A hollow box stands between the two wheels on each side of a small tracked robot, and needs a lid. Datum: X from the box's middle, Y up from the floor, Z outward from its rim, in mm.
1. The rim spans Y 9.8 to 42.5, rising 1.8 in the middle of its lower edge. Its ends are arcs of 24.3 radius about the wheel axes at (±56.5, 25.2). Corners are R2, and the wall is 1.5 thick.
2. Two windows in the wall behind are free to use: X ±19.8 to ±23.5, Y 24.5 to 30.5. The wall's far face is at Z -26.5.
3. It goes on by hand without tools and comes off with a blade, put into a notch in the rim's lower edge.
4. It may stand out 4 mm at most.
5. Indoor use, handled by children.
6. 10,000 a year.

Going on by hand and coming off with a blade means snap hooks, so the cover is one ABS moulding. Two hooks, 2.4 mm thick and 6 wide at the root, reach through the windows and catch with barbs that are drawn 1.3 mm high, of which the draft leaves 1.0 mm. To pass, each bends by that 1.0 mm over 26.5 mm of length, a strain of 1.5 x 2.4 x 1.0 / 26.5² = 0.5 %, which ABS takes repeatedly. The barbs' backs slope at 45 degrees, so a pull releases them.

The barbs are undercut. One slide from above forms both, through gaps left in the lip.

A lip 2 mm deep sits 0.2 mm inside the box wall and locates the cover, so the hooks only have to hold it. The plate follows the rim with a 1.2 mm edge, then slopes up to a flat panel of 62 x 27 mm, 2.7 mm proud.

CAD program (build123d, mm):

```python
"""Side cover."""

from math import sqrt
from build123d import *

DRAFT = 0.6  # on the plate's edge and the hooks; the shallow lip has none
WHEELBASE = 113
TRACK_R = 21.5
BAND = 2.4
TREAD_H = 1.3
AXLE_X, AXLE_H = WHEELBASE / 2, TRACK_R + BAND + TREAD_H
WHEEL_R = 23.5
ROOT_R = 0.7
TUB_OUT = 39.5
SIDE_WALL = 2
TUB_IN = TUB_OUT - SIDE_WALL
BOX_OUT, BOX_TOP, BOX_LOW, BOX_ARCH, BOX_GAP, BOX_CORNER, BOX_WALL = 64, 42.5, 9.8, 1.8, 0.8, 2, 1.5
COVER_LAND, COVER_T, COVER_R, PANEL_L, PANEL_W, PANEL_H = 1.2, 2.7, 0.5, 62, 27, 27.5
HOOK_X, HOOK_T, HOOK_W, BARB_H, BARB_L, LIP_T, LIP_L = 23.5, 2.4, 6, 1.3, 4.5, 1.2, 2
HOOK_L = BOX_OUT - TUB_IN


def at(z):
    return Plane.XY.offset(z)


def bar(x0, x1, y0, y1, z=0):
    with BuildSketch(at(z)) as sketch:
        with Locations(((x0 + x1) / 2, (y0 + y1) / 2)):
            Rectangle(abs(x1 - x0), abs(y1 - y0))
    return sketch.sketch


def floor_edges(part, z):
    """The edges that the last feature has left at height z."""
    return part.edges(Select.LAST).filter_by(lambda e: all(abs((e @ t).Z - z) < 1e-4 for t in (0, 0.5, 1)))


def box_outline(inset=0, z=0):
    """The side box: straight on top, arched below, hollowed at both ends to clear the wheels."""
    r = WHEEL_R + BOX_GAP + inset
    top, low = BOX_TOP - inset, BOX_LOW + inset
    x_top, x_low = (AXLE_X - sqrt(r**2 - (h - AXLE_H) ** 2) for h in (top, low))
    with BuildSketch(at(z)) as sketch:
        with BuildLine():
            ThreePointArc((-x_low, low), (0, low + BOX_ARCH), (x_low, low))
            ThreePointArc((x_low, low), (AXLE_X - r, AXLE_H), (x_top, top))
            Line((x_top, top), (-x_top, top))
            ThreePointArc((-x_top, top), (r - AXLE_X, AXLE_H), (-x_low, low))
        make_face()
        fillet(sketch.vertices(), max(BOX_CORNER - inset, 0.7))
    return sketch.sketch


def hook_rooms():
    """The room between each barb and the cover; a slide forms it from above, through a gap in the lip. The barb's back slopes at 45 degrees, so the cover pulls off."""
    with BuildPart() as room:
        with BuildSketch(Plane.XZ.offset(-BOX_TOP - 2)):
            for end in (-1, 1):
                corners = [(HOOK_X, 0), (HOOK_X, -HOOK_L), (HOOK_X + BARB_H, -HOOK_L - BARB_H), (HOOK_X + 2 * BARB_H, -HOOK_L - BARB_H), (HOOK_X + 2 * BARB_H, 0)]
                Polygon(*[(end * x, z) for x, z in corners[::end]], align=None)
        extrude(amount=BOX_TOP + 3 - PANEL_H + HOOK_W / 2)
    return room.part


with BuildPart() as cover:
    extrude(box_outline(), COVER_LAND, taper=DRAFT)
    with BuildSketch(at(COVER_T), mode=Mode.PRIVATE) as panel:
        with Locations((0, PANEL_H)):
            RectangleRounded(PANEL_L, PANEL_W, 0.6)
    loft([cover.faces().sort_by(Axis.Z)[-1], panel.sketch.face()], ruled=True)
    fillet(cover.edges().filter_by_position(Axis.Z, COVER_LAND - 0.01, COVER_LAND + 0.01), COVER_R)
    # lip, and two hooks that catch behind the wall with the windows
    extrude(box_outline(BOX_WALL + 0.2), -LIP_L)
    extrude(box_outline(BOX_WALL + 0.2 + LIP_T), -LIP_L, mode=Mode.SUBTRACT)
    fillet(floor_edges(cover, 0), ROOT_R - 0.1)
    for end in (-1, 1):
        extrude(bar(end * (HOOK_X - HOOK_T), end * (HOOK_X + BARB_H), PANEL_H - HOOK_W / 2, PANEL_H + HOOK_W / 2), -HOOK_L - BARB_L, taper=DRAFT)
        with BuildSketch(Plane.XZ.offset(-PANEL_H)):
            tip, crest = -HOOK_L - BARB_L, end * (HOOK_X + BARB_H)
            Polygon((end * (HOOK_X - 0.5), tip), (crest, tip), (crest, -HOOK_L - BARB_H / 2), align=None)
        extrude(amount=HOOK_W, both=True, mode=Mode.SUBTRACT)
    add(hook_rooms(), mode=Mode.SUBTRACT)

result = cover.part
```
